Four small valve units stand on each liquid handler, 600 a year, and each needs an inner frame that carries everything while a hood slips over it. Measure from the shelf, under the middle of the front. The hood is 75.56 wide inside, its roof 82.5 high, its rear edge 150 back; it is screwed to the frame low on both sides, 25 and 80 back, 13 high. Stick-on feet are 3 high. The valve's axis is 32 high at the front, with M3 screws 15.6 to each side and a shaft through an opening of 12; behind it hangs a 0.42 kg gearmotor, its weight 50 mm back, turning with up to 1.4 N m. Above 61 the front leans back 25 degrees for a 70 x 18 keypad with a 20 x 11 display. Behind it sits a 72 x 16 display board on two standoffs, 32 to each side of the display's middle; the keypad's flat tail passes through the panel 15.5 to the left of that middle and 6 further up the slope. A 66 x 54 board lies flat, centred 117 back, and two sockets with 16 mm threads face the rear, 17 to each side, 52 high. Solvent may drip on it.

All loads are light. The torque puts 1.4 / 0.031 = 45 N on each valve screw, and the hanging motor bends the front wall with 0.2 N m, about 10 MPa across the holes. Folded steel sheet of 1.52 mm carries that and costs little.

Five bends make the frame: front, leaning panel, rear, and two side tabs 15 high. The tabs fit the hood's inside width and take its screws in pressed-in nuts. Front and rear walls are 0.4 narrower at each side, because paint and the scatter of the bends would otherwise jam the hood. The rear wall ends 0.3 under the roof.

With the sides open above the tabs, motor and board are easy to reach once the hood is off. The board stands on four pressed-in standoffs, so the floor needs no screws from below. The socket holes have a flat, which stops the sockets from turning as their nuts are tightened. Powder coating keeps drips off the steel.

CAD program (CadQuery, mm):

```python
"""Selector chassis."""

import math
import cadquery as cq

X, Y, Z = cq.Vector(1, 0, 0), cq.Vector(0, 1, 0), cq.Vector(0, 0, 1)
SIDES = (-1, 1)
SHEET = 1.52
CLEAR = {3: 3.4, 4: 4.5, 5: 5.5, 6: 6.6}
CLINCH = {3: (4.2, 6.3, 1.5), 4: (5.4, 7.9, 2), 5: (6.4, 8.7, 2), 6: (8.7, 11, 4)}  # shank, body, height
STANDOFF_D = 4.2


def grid(xs, ys, zs):
    """Every point that the listed coordinates give."""
    xs, ys, zs = [v if isinstance(v, (list, tuple)) else [v] for v in (xs, ys, zs)]
    return [cq.Vector(x, y, z) for x in xs for y in ys for z in zs]


def both(half, middle=0):
    return [middle - half, middle + half]


def moved(points, by):
    return [p + by for p in points]


DISPLAY_W = 20
DISPLAY_H = 11
BOARD_EDGE = 5
BUS_SOCKET = (16, 12)
SOCKET_FLAT = 1
UNIT_W = 79
UNIT_H = 84
UNIT_D = 150
UNIT_FOOT = 3
UNIT_KNEE, UNIT_SLOPE, UNIT_SLOPE_L = 61, 25, 22
HEAD_Z = 32
HEAD_SCREW = 15.6
DISPLAY_BOARD_HOLES = grid(both(32), 0, 0)
TAIL_SLOT, TAIL_AT = (7, 1.6), (-15.5, 6)  # for the keypad's tail
UNIT_INSIDE = UNIT_W - 2 * SHEET - 0.4
UNIT_PLAY = 0.4  # a side, between the hood and the chassis' end walls, for the powder and the bends' scatter
UNIT_TAB = 15
UNIT_SCREWS = grid(0, (25, 80), UNIT_FOOT + 10)
UNIT_BOARD, UNIT_BOARD_Y, UNIT_SOCKET_Z, UNIT_SOCKET_X = (66, 54), 117, 52, 17


def frame(point, z_dir):
    return cq.Plane(origin=point, xDir=Y if abs(z_dir.x) > 0.9 else X, normal=z_dir)


def drill(body, points, along, d, depth):
    for p in points:
        body = body.cut(cq.Workplane(frame(p, along)).circle(d / 2).extrude(depth))
    return body


def socket_holes(body, points, thread, depth):
    """In a wall whose outer face looks to the rear; the flat keeps the socket from turning."""
    r, flat, corner = thread / 2 + 0.1, thread / 2 - SOCKET_FLAT + 0.1, 2.1
    u = math.sqrt((r - corner) ** 2 - (flat - corner) ** 2)
    end_u, end_v = [c * r / (r - corner) for c in (u, flat - corner)]
    for p in points:
        hole = (
            cq.Workplane(frame(p, -Y))
            .moveTo(-u, flat)
            .lineTo(u, flat)
            .tangentArcPoint((end_u, end_v), relative=False)
            .threePointArc((0, -r), (-end_u, end_v))
            .tangentArcPoint((-u, flat), relative=False)
            .close()
            .extrude(depth)
        )
        body = body.cut(hole)
    return body


def flange(body, middle, out, up, width, leg, t=SHEET, angle=90):
    """Bends a flange from a sheet's edge, which runs out along out and turns toward up. middle: of the edge, on the face inside the bend.
    leg: its flat length, or its corners (along the edge, beyond the bend). Gives the body, and middle, out and up at the leg's end."""
    r, a, along = t, math.radians(angle), out.cross(up)

    def on_arc(radius, turn):
        return radius * math.sin(turn), r - radius * math.cos(turn)

    bend = (
        cq.Workplane(cq.Plane(origin=middle - along * (width / 2), xDir=out, normal=along))
        .moveTo(0, 0)
        .threePointArc(on_arc(r, a / 2), on_arc(r, a))
        .lineTo(*on_arc(r + t, a))
        .threePointArc(on_arc(r + t, a / 2), (0, -t))
        .close()
        .extrude(width)
    )
    root = middle + out * (r * math.sin(a)) + up * (r * (1 - math.cos(a)))
    out, up = out * math.cos(a) + up * math.sin(a), up * math.cos(a) - out * math.sin(a)
    corners = leg if isinstance(leg, list) else [(-width / 2, 0), (width / 2, 0), (width / 2, leg), (-width / 2, leg)]
    flat = cq.Workplane(cq.Plane(origin=root, xDir=along, normal=up)).polyline(corners).close().extrude(-t)
    return body.union(bend).union(flat), root + out * max(c[1] for c in corners), out, up


def eared(width, leg, ear):
    """A flange's corners where it runs past its bend at both ends, to close the corners of a tray."""
    return [(-width / 2 - ear, 0), (width / 2 + ear, 0), (width / 2 + ear, leg), (-width / 2 - ear, leg)]


def board_holes(size):
    """In the corners, and halfway along a long board."""
    return grid(both(size[0] / 2 - BOARD_EDGE) + [0] * (size[0] > 150), both(size[1] / 2 - BOARD_EDGE), 0)


UNIT_POSTS = moved(board_holes(UNIT_BOARD), cq.Vector(0, UNIT_BOARD_Y, UNIT_FOOT))
SLOPE_UP = cq.Vector(0, math.sin(math.radians(UNIT_SLOPE)), math.cos(math.radians(UNIT_SLOPE)))
SLOPE_OUT = X.cross(SLOPE_UP)
SLOPE_ROOT = cq.Vector(0, 2 * SHEET, UNIT_KNEE) + SLOPE_OUT * (2 * SHEET)
SLOPE_FACE = cq.Plane(origin=SLOPE_ROOT + SLOPE_UP * (UNIT_SLOPE_L / 2 + 0.5), xDir=X, normal=SLOPE_OUT)
DISPLAY_POSTS = [SLOPE_FACE.toWorldCoords(p) for p in DISPLAY_BOARD_HOLES]

t = SHEET
w, floor, side = UNIT_INSIDE - 4 * t, UNIT_FOOT + t, UNIT_INSIDE / 2 - UNIT_PLAY
chassis = (
    cq.Workplane("XY")
    .box(w, UNIT_D - 4 * t, t, centered=(True, False, False))
    .translate((0, 2 * t, UNIT_FOOT))
)
chassis, *knee = flange(
    chassis, cq.Vector(0, 2 * t, floor), -Y, Z, w, eared(w, UNIT_KNEE - floor - t, side - w / 2)
)
chassis, *_ = flange(chassis, *knee, 2 * side, UNIT_SLOPE_L, angle=UNIT_SLOPE)
back = UNIT_H - floor - 2 * t - 0.3
chassis, *_ = flange(
    chassis, cq.Vector(0, UNIT_D - 2 * t, floor), Y, Z, w,
    [(-side, 0), (side, 0), (side, back - t), (side - t, back), (t - side, back), (-side, back - t)],
)
for s in SIDES:
    chassis, *_ = flange(
        chassis, cq.Vector(s * w / 2, UNIT_D / 2, floor), X * s, Z, UNIT_D - 4 * t, UNIT_TAB - 2 * t
    )
    chassis = drill(chassis, moved(UNIT_SCREWS, X * (s * UNIT_INSIDE / 2)), X * -s, CLINCH[3][0], t)

chassis = chassis.cut(cq.Workplane(SLOPE_FACE).rect(DISPLAY_W + 0.6, DISPLAY_H + 0.6).extrude(-t))
tail_slot = cq.Sketch().rect(*TAIL_SLOT).vertices().fillet(0.6)
chassis = chassis.cut(cq.Workplane(SLOPE_FACE).center(*TAIL_AT).placeSketch(tail_slot).extrude(-t))
chassis = drill(chassis, DISPLAY_POSTS, -SLOPE_OUT, STANDOFF_D, t)
chassis = drill(chassis, grid(0, 0, HEAD_Z), Y, 12, t)
chassis = drill(chassis, grid(both(HEAD_SCREW), 0, HEAD_Z), Y, CLEAR[3], t)
chassis = drill(chassis, UNIT_POSTS, Z, STANDOFF_D, t)
chassis = socket_holes(chassis, grid(both(UNIT_SOCKET_X), UNIT_D, UNIT_SOCKET_Z), BUS_SOCKET[0], t)

result = chassis
```
